- The face of a toy robot's helmet. Lights behind it must show as eyes; the rest of the inside should stay dark.
- Datum: the head's upright axis, at mid-height.
- Opening in the helmet: 58 mm wide, from 27 mm below to 33 mm above the datum, curving back over the brow. The visor must continue the helmet's rounded skin, which lies 45 mm in front of the axis at the middle and 42 mm at 26 mm to the side.
- Support: a flat plate, 1.3 mm thick, its front 33 mm before the axis, with 2.6 mm holes 24.5 mm to either side at datum height. The helmet holds this plate.
- Lights: two groups, 14 mm to either side and 1 mm above the datum; their housings, 12.4 mm square, reach 40 mm before the axis.
- Children drop the toy on its face and pick at edges.
- 100,000 a year.

Light has to come through and the face has to survive a fall, so the visor is tinted polycarbonate, which is clear and tough. The tint hides what is not lit.

It is a piece of the helmet's own skin, 1.5 mm thick over the face and up to 1.7 mm where it turns into the brow and the chin. So nearly even a wall keeps the tint even, and the outside runs on without a step. A gap of 0.1 mm round the edge gives a fingernail little to grip. At the outer edges of the light housings the inside stands about 41.5 mm before the axis, 1.5 mm clear of them.

Two round bosses reach back to the support plate, 24.5 mm to either side and so outside the eyes. Screws enter them from behind, so none shows. The pilot holes are 7.2 mm deep, which gives a 2.3 mm screw good grip, and they stop short of the visible skin. Polycarbonate can crack in time under the strain of a formed thread, so this screw wants a hole of about 0.85 of its diameter, 1.95 mm. The holes narrow from 2.0 mm at the mouth to 1.87 mm at the bottom; holes that suit ABS, from 1.84 to 1.71 mm, would be too tight. The moulding is injected in a polished cavity.

CAD program (build123d, mm):

```python
"""Visor. The brief's datum lies at z = 136 on the z axis; the face looks toward -y."""

import functools
import math
from build123d import *

DRAFT = 1.0
WALL = 1.5
LARGE = dict(d=2.3, pilot=1.8, clear=2.6, boss=4.8, recess=4.8)
HEAD_ROWS = [(0, 45, 37, 104, 170.7), (10, 44.7, 36.6, 104.2, 170.4), (19, 43.6, 35.2, 104.9, 169.3), (26, 41.7, 32.8, 106.5, 167.2), (30.2, 39.1, 30.2, 108.8, 164.5), (32.8, 35.6, 27.5, 111.9, 161.5),
             (34.6, 32.2, 25.1, 115.1, 158.7), (37, 30, 23.4, 117.2, 156.8), (38.9, 27.7, 21.5, 119.4, 154.7), (40.4, 24.9, 19.2, 122, 152.1)]
HEAD_MID, HEAD_FULLNESS = 136, 2.9
VISOR_BACK, VISOR_CHIN, VISOR_HALF, VISOR_LOW = -22.5, -32.6, 28.8, 108.6
VISOR_SCREWS, VISOR_SEAT = [(-24.5, HEAD_MID), (24.5, HEAD_MID)], -33


def polar(r, angle, about=(0, 0)):
    return about[0] + r * math.cos(math.radians(angle)), about[1] + r * math.sin(math.radians(angle))


def plane(along, level):
    return {"x": Plane.YZ.offset(level), "y": Plane.XZ.offset(-level), "z": Plane.XY.offset(level)}[along]


def outline(*corners):
    """A flat face through corners (u, v) or (u, v, radius)."""
    if sum(a[0] * b[1] - a[1] * b[0] for a, b in zip(corners, corners[1:] + corners[:1])) < 0:
        corners = corners[::-1]
    face = Face(Wire.make_polygon([c[:2] for c in corners]))
    for u, v, *radius in corners:
        if radius and radius[0]:
            face = face.fillet_2d(radius[0], [face.vertices().sort_by_distance((u, v, 0))[0]])
    return face


def both_sides(*corners):
    """The corners of an outline that is symmetric about its v axis."""
    return [*corners, *((-c[0], *c[1:]) for c in corners[::-1] if c[0])]


def prism(face, start, end, along="z", draft=DRAFT):
    """The face drawn from start to end, narrowing by the draft."""
    face = plane(along, start).location * face
    way = plane(along, end).origin - plane(along, start).origin
    if not draft:
        return Solid.extrude(face, way)
    return Solid.extrude_taper(face if face.normal_at().dot(way) > 0 else -face, way, draft)


def cone(at, d, start, end, along="z", draft=DRAFT, tip=None):
    """A round pin of diameter d at start, narrowing by the draft or to the diameter tip."""
    a, b = (plane(along, level).from_local_coords(at) for level in (start, end))
    tip = d - 2 * abs(end - start) * math.tan(math.radians(draft)) if tip is None else tip
    axis = Plane(origin=a, x_dir=plane(along, 0).x_dir, z_dir=b - a)
    return Solid.make_cylinder(d / 2, abs(end - start), axis) if tip == d else Solid.make_cone(d / 2, tip / 2, abs(end - start), axis)


def block(x0, x1, y0, y1, z0, z1):
    return Solid.make_box(abs(x1 - x0), abs(y1 - y0), abs(z1 - z0), Plane(origin=(min(x0, x1), min(y0, y1), min(z0, z1))))


def cut(*tools):
    add(list(tools), mode=Mode.SUBTRACT)


def trim(tool):
    add(tool, mode=Mode.INTERSECT)


def pilot(at, screw, start, end, along="z"):
    return cone(at, screw["pilot"] + 0.04, start, end, along, 0.5)


@functools.cache
def helmet(inset=0.0, seam=0.0):
    """The whole helmet, inset from its skin, and by seam more near its middle plane."""
    rows, sections = [(-r[0], *r[1:]) for r in HEAD_ROWS[:0:-1]] + HEAD_ROWS, []
    for k, (x, front, back, low, high) in enumerate(rows):
        a, b = rows[max(k - 1, 0)], rows[min(k + 1, len(rows) - 1)]
        slope = math.atan2(a[4] - b[4], b[0] - a[0])
        sink, points = inset * math.cos(slope) + seam * min(1, max(0, 2 - abs(x) / 12)), []
        for step in range(24):
            out, up = polar(1, 15 * step - 90)
            scale = (abs(out) ** HEAD_FULLNESS + abs(up) ** HEAD_FULLNESS) ** (-1 / HEAD_FULLNESS)
            depth, height = (back if out > 0 else front) - sink, (high - HEAD_MID if up > 0 else HEAD_MID - low) - sink
            points.append(Vector(x - inset * math.sin(slope), depth * scale * out, HEAD_MID + height * scale * up * (1 - 0.02 * scale * abs(out))))
        sections.append(Wire([Edge.make_spline(points, periodic=True, parameters=list(range(25)))]))
    return Solid.make_loft(sections)


def before(y):
    """All that lies before y; its edge slants forward to either side, like that of the opening."""
    return prism(outline(*both_sides((40, -60), (40, y - 0.35), (0, y + 0.15))), 50, 190, draft=0)


def visor_window(grow=0.0):
    half, low = VISOR_HALF + grow, VISOR_LOW - grow
    window = prism(outline(*both_sides((half + 0.4, 180), (half + 0.4, low + 1.2, 10), (0, low - 0.6, 150))), -48, VISOR_BACK + 1, "y")
    return ((window & before(VISOR_BACK + grow)) - (block(-39, 39, -50, 0, 100, HEAD_MID) - before(VISOR_CHIN + grow))).solid()


with BuildPart() as visor:
    add(helmet())
    trim(visor_window(-0.1))
    cut(helmet(WALL))
    add([(cone(at, LARGE["boss"] + 0.3, -46, VISOR_SEAT, "y") & helmet(WALL / 2)).solid() for at in VISOR_SCREWS])
    cut(*(pilot(at, LARGE | dict(pilot=1.96), VISOR_SEAT, VISOR_SEAT - 7.2, "y") for at in VISOR_SCREWS))  # wider than in ABS, so that the polycarbonate does not crack

result = visor.part
```
